- Front door of an indoor Type 1 switch box; its fit is the only seal. 3,000 a year.
- Datums: x from the box's handle end, z from its underside. The box is 300 long and 202 high; depths run back from its open front edge.
- Hinge at the far end: axis at x 305.15, 19.5 deep. Box leaves, 19.6 high, centred at z 51 and 151. Each 5 mm pin runs on 20 mm past its leaf, away from the middle.
- Hasp: 3 mm plate at x 7.7 to 10.7. Its neck passes the door with its top at z 128.5, and its barb catches the door above. Pressed, its nose dips to z 107.4 and must leave through the same opening.
- Interlock screw: 8 mm shoulder at x 109, z 168.5, turning freely.
- Welded inside: a 3 mm backing plate at that screw, and an M5 earth stud at x 270, z 17.5.
- Nameplate: 3 mm rivets at x 60, z 12 and 190.
- A pawl's tail presses on the inside at x 3, z 162.

With no gasket, the seal has to come from overlap. The door is a shallow pan of 1.5 mm DC01 whose lips reach 13.5 mm back over the box. The two long lips run the full length and cover the corners from above and below. The bend reliefs leave a 1.5 mm slit beside each end lip and a 3 mm notch in front, both clear of the box's opening.

The gap to the box is 1 mm on three sides and 1.5 mm at the free end. The hinge axis lies behind that lip's edge, so on opening the lip first moves 0.56 mm toward the box. The extra half millimetre allows for it.

The hinge knuckles are curled from the door's own lip, bored 5.3 mm for the 5 mm pins, and sit just outside the box's leaves. No separate door leaf is needed.

The hasp's opening is 10 x 23 mm. Its top edge, at z 129, is what the barb holds, and its height lets the hasp swing down. The screw hole is 8.4 mm, so paint cannot bind the shoulder; the rivet holes are 3.4 mm.

Laser cutting and bending suit 3,000 a year. Paint follows once the inner fittings are welded on.

The model, in CadQuery:

```python
"""Door. z = 0 is the door's underside, 2.5 below the box's; y = 0 is the box's back, 150.5 behind its front edge."""

import cadquery as cq
import math

SHEET, SHEET_R = 1.5, 1  # enclosure steel and its inner bend radius
PLAY, PAINT = 0.2, 0.2  # a painted hole is cut this much larger
LENGTH, HEIGHT, DEPTH = 300, 202, 152
DOOR_GAP = 1
DOOR_LIP = 15
BOTTOM = SHEET + DOOR_GAP
TOP, MIDDLE, MOUTH = BOTTOM + HEIGHT, BOTTOM + HEIGHT / 2, DEPTH - SHEET
LABEL_X = 60
LABEL_RIVETS = (-89, 89)
HINGE_T = SHEET + DOOR_GAP
HINGE_R = 2.65
KNUCKLE = 20
HINGE = (LENGTH + HINGE_T + HINGE_R, -131)
HINGE_Z = [(MIDDLE - 60, -1), (MIDDLE + 60, 1)]  # each with the side of the door's knuckle
HASP = (-131, 132.5)
CATCH = (109, 171)
CATCH_D = 8


def channel(start, end):
    """Outline of the door's face with a lip at either end."""
    return [(start, rim), (start, -DEPTH), (end, -DEPTH), (end, rim),
            (end - SHEET, rim), (end - SHEET, -MOUTH), (start + SHEET, -MOUTH), (start + SHEET, rim)]


def bend(body, direction):
    """Round the inside and the outside of both bends."""
    for y, radius in ((-MOUTH, SHEET_R), (-DEPTH, SHEET_R + SHEET)):
        body = body.edges(direction).filter(lambda e: abs(e.Center().y - y) < 0.01).fillet(radius)
    return body


def knuckle(thickness, tail):
    """Three quarters of a turn round the hinge pin, on a tail along y."""
    outer = HINGE_R + thickness
    diagonal = math.sqrt(0.5)
    return (
        cq.Workplane("XY")
        .moveTo(0, -outer)
        .threePointArc((outer * diagonal, outer * diagonal), (-outer, 0))
        .lineTo(-outer, tail)
        .lineTo(-HINGE_R, tail)
        .lineTo(-HINGE_R, 0)
        .threePointArc((HINGE_R * diagonal, HINGE_R * diagonal), (0, -HINGE_R))
        .close()
        .extrude(KNUCKLE / 2 - PLAY, both=True)
    )


out = DOOR_GAP + SHEET
left, right, low, high = -out - 0.5, LENGTH + out, BOTTOM - out, TOP + out
rim, relief = DOOR_LIP - DEPTH, 3

sides = (
    cq.Workplane("XY", origin=(0, 0, low + relief))
    .polyline(channel(left, right)).close()
    .extrude(high - low - 2 * relief)
)
ends = (
    cq.Workplane("YZ", origin=(left + relief, 0, 0))
    .polyline([(y, z) for z, y in channel(low, high)]).close()
    .extrude(right - left - 2 * relief)
)
part = bend(sides, "|Z").union(bend(ends, "|X"))

# the long lips run on across the corners
lip = cq.Workplane("XY").box(right - left, rim + DEPTH - relief, SHEET, centered=False)
for z in (low, high - SHEET):
    part = part.union(lip.translate((left, relief - DEPTH, z)))

for z, side in HINGE_Z:
    part = part.union(knuckle(SHEET, -10).translate((*HINGE, z + side * KNUCKLE / 2)))

hasp_slot = (
    cq.Workplane("XZ", origin=(0, -MOUTH, 0))
    .moveTo(7.5, HASP[1] - 12.5)
    .rect(10, 23)
    .extrude(SHEET)
    .edges("|Y").fillet(1)
)
holes = (
    cq.Workplane("XZ", origin=(0, -MOUTH, 0))
    .pushPoints([CATCH])
    .circle((CATCH_D + PLAY + PAINT) / 2)
    .pushPoints([(LABEL_X, MIDDLE + z) for z in LABEL_RIVETS])
    .circle((3.2 + PAINT) / 2)
    .extrude(SHEET)
)

result = part.cut(hasp_slot).cut(holes)
```
